The housing of each wheel drive has a wide groove turned inside to save weight. It opens into the room where a strain wave gear's thin cup turns, and the grease would be flung into it and stay there. Close it off, please.

Depths are from the face that the gear's circular spline sits on. The housing's bore is 56 mm and ends on a shoulder at 28 mm. The groove runs from 10 to 27 mm and is 96 mm across. The cup in the middle is 50.4 mm across, flexes by a few tenths as it runs and must never be touched; it needs a room of 53 mm. The spline itself covers the bore's mouth. Nothing loads the part except grease. We need eight a year.

A thin sleeve bridges the groove and leaves the cup its room. I turn it from 6061-T6 tube; it then expands with a housing of aluminium.

Outside it is 55.97 mm, which slides into the 56 mm bore by hand. The inside is 53 mm, so 1.3 mm remain round the cup and the wall is about 1.5 mm thick. That is enough for a piece that only holds back grease.

It is 27.5 mm long. Pushed against the shoulder at 28 mm, it ends 0.5 mm below the spline's face, so it can't lift the spline off its seat. Between its chamfers it rests on 9 mm of bore at the open end and on 0.5 mm at the shoulder. As nothing pulls on it, it is glued in, and the glue seals both ends of the groove.

The model, in CadQuery:

```python
"""Cup liner. z runs into the bore and is 48 at the face that the spline sits on, so the shoulder at a depth of 28 is at z = 76."""

import cadquery as cq

SLIP = 0.03
EDGE = 0.5  # lead-in chamfers
CUP_ROOM = 53
DRIVE_SEAT = 48
LINER_D, LINER_END = 56, 76
START = DRIVE_SEAT + 0.5

# shuts the relief and keeps the grease on the cup
result = (
    cq.Workplane("XY", origin=(0, 0, START))
    .circle((LINER_D - SLIP) / 2)
    .circle(CUP_ROOM / 2)
    .extrude(LINER_END - START)
    .edges("%CIRCLE")
    .chamfer(EDGE)
)
```
